- A finger under a robot's turret that ends its turning by pushing a sliding block on the base. One per robot, 300 a year.
- Datum: the turret's upright mounting face, 276 mm from the turning axis, and the line of its four M12 threads at ±10 and ±30 mm, 24 mm deep.
- The threads lie in a pocket 88.1 mm wide, open below, its roof 13.1 mm above the line. Its iron ends 14 mm below the line.
- The block is 30 mm wide and slides 48 mm either way from centre. Its top is 20 mm below the line; it spans radius 253 to 335.
- Fixed lugs pass 57 mm below the line.
- The turret must pass half a turn by at least 1° each way.
- Sideways force: 38 kN at the drive's peak, 135 kN in a runaway.

The blow comes sideways, and four M12 screws should not carry it in shear. The finger is therefore a T. Its head, 88 × 26 mm, fits the pocket with 0.1 mm of play, so cheeks and roof take the force and the screws only hold it in.

The stem is 50 mm wide. With the block pushed fully over, 48 − 15 − 25 = 8 mm remain past centre, or about 1.5° at 296 mm radius. It ends 55 mm below the screws, 2 mm above the lugs, and overlaps the block by 35 mm.

It is 40 mm thick. In a runaway, 135 kN acts about 25 mm below the head and bends the stem to 135,000 × 25 / (40 × 50² / 6) = 200 MPa, which C45 stands. Radii of 6 mm ease the corners between stem and head. They end 19 mm below the screws, 1 mm above the block's top, so the stem's flat side takes the block. Radii of 10.5 mm would ease the corners more, but end 3.5 mm below the block's top and stand 0.6 mm proud of the stem there. The block's edge would strike them before the stem bears, and only 7.4 of the 8 mm would remain, or 1.4°.

The outline is the same all through, so it is milled from flat bar.

The model, in build123d:

```python
"""Turret stop, lying on its mounting face (z = 0). The origin is the middle of the screw line; y points up on the robot, z away from the turning axis."""

import math
from typing import NamedTuple
from build123d import *

CLEARANCE = {3: 3.4, 4: 4.5, 5: 5.5, 6: 6.6, 8: 9, 10: 11, 12: 13.5, 16: 17.5}  # ISO 273, medium
TOOLING_SINK = (16, 7)
DRILL_POINT = 118


class Holes(NamedTuple):
    """Like holes in one face; the plane's z points out of the metal."""
    plane: Plane
    points: list
    d: float
    depth: float
    pitch: float = 0  # tapped if given
    head: tuple = (0, 0)  # counterbore: diameter, depth
    blind: bool = False
    reamed: bool = False
    broken: tuple = (0, 0)  # chamfers: at the mouth, at the far end


def face(way, at, about=(0, 0, 0)):
    """The plane that looks along way at that coordinate; on upright faces its y is the piece's z."""
    k, sign = "XYZ".index(way[1]), 1 if way[0] == "+" else -1
    origin, normal = list(about), [0, 0, 0]
    origin[k], normal[k] = at, sign
    return Plane(tuple(origin), ((0, sign, 0), (-sign, 0, 0), (1, 0, 0))[k], tuple(normal))


def clear(plane, points, m, depth, head=(0, 0)):
    return Holes(plane, points, CLEARANCE[m], depth, head=head)


SPOT_FACE = (50, 2)
FINGER_HEAD, FINGER_STEM, FINGER_THICK = (88, 26), (50, 55), 40  # width, height; width, reach under the screws
FINGER_SCREWS = [(x, 0) for x in (-30, -10, 10, 30)]
FINGER_HOLES = {"screws": clear(face("+Z", FINGER_THICK), FINGER_SCREWS, 12, FINGER_THICK)}
ADD = Mode.ADD
CUT = Mode.SUBTRACT


def outline(points):
    """A closed outline; a third number rounds that corner."""
    area = sum(a[0] * b[1] - b[0] * a[1] for a, b in zip(points, points[1:] + points[:1]))
    with BuildSketch() as sketch:
        Polygon(*[p[:2] for p in (points if area > 0 else points[::-1])], align=None)
        for x, y, *radius in points:
            if radius:
                fillet(sketch.vertices().sort_by_distance((x, y, 0))[0], radius[0])
    return sketch.sketch


def prism(sketch, plane, z0, z1, mode=ADD, taper=0):
    return extrude(plane.offset(z0) * sketch, z1 - z0, dir=plane.z_dir, taper=taper, mode=mode)


def turn(profile, plane=Plane.XY, mode=ADD):
    """Revolves (r, z) points, or a sketch of them, about the plane's z."""
    sketch = outline(profile) if isinstance(profile, list) else profile
    return revolve(plane.location * (Plane.XZ * sketch), Axis(plane.origin, plane.z_dir), mode=mode)


def tap_drill(holes):
    return round(holes.d - holes.pitch + 0.01, 1)


def drilled_depth(holes):
    """Blind threads are drilled three pitches deeper."""
    return holes.depth + holes.blind * 3 * holes.pitch


def drill(*patterns):
    tools = []
    for holes in patterns:
        r, (head_d, head_depth) = holes.d / 2, holes.head
        cone = (head_d / 2 - r) / math.tan(math.radians(DRILL_POINT / 2)) * (holes.head == TOOLING_SINK)
        (near, far), wide = holes.broken, head_d / 2 or r
        mouth = [(0, 0), (wide + near, 0)] + [(wide, -near)] * bool(near) + [(wide, -head_depth), (r, -head_depth - cone)] * bool(head_d)
        if holes.head == SPOT_FACE:
            mouth[-1:] = [(r + near, -head_depth), (r, -head_depth - near)]
        pilot = tap_drill(holes) / 2
        end = [(pilot, -holes.depth), (pilot, -drilled_depth(holes))] if holes.blind and holes.pitch else []
        tool = turn(mouth + [(r, far - holes.depth)] * bool(far) + [(r + far, -holes.depth)] + end + [(0, -drilled_depth(holes) if end else -holes.depth)], mode=Mode.PRIVATE)
        tools += [holes.plane.location * Pos(point) * tool for point in holes.points]
    if tools:
        add(tools, mode=CUT)


def finger_outline():
    (head, height), (stem, reach) = FINGER_HEAD, FINGER_STEM
    half = [(stem / 2, -reach, 2), (stem / 2, -height / 2, 6), (head / 2, -height / 2, 2), (head / 2, height / 2, 2)]  # the radius of 6 ends above the sliding block
    return outline(half + [(-x, y, r) for x, y, r in half[::-1]])


with BuildPart() as finger:
    prism(finger_outline(), Plane.XY, 0, FINGER_THICK)
    drill(*FINGER_HOLES.values())

result = finger.part
```
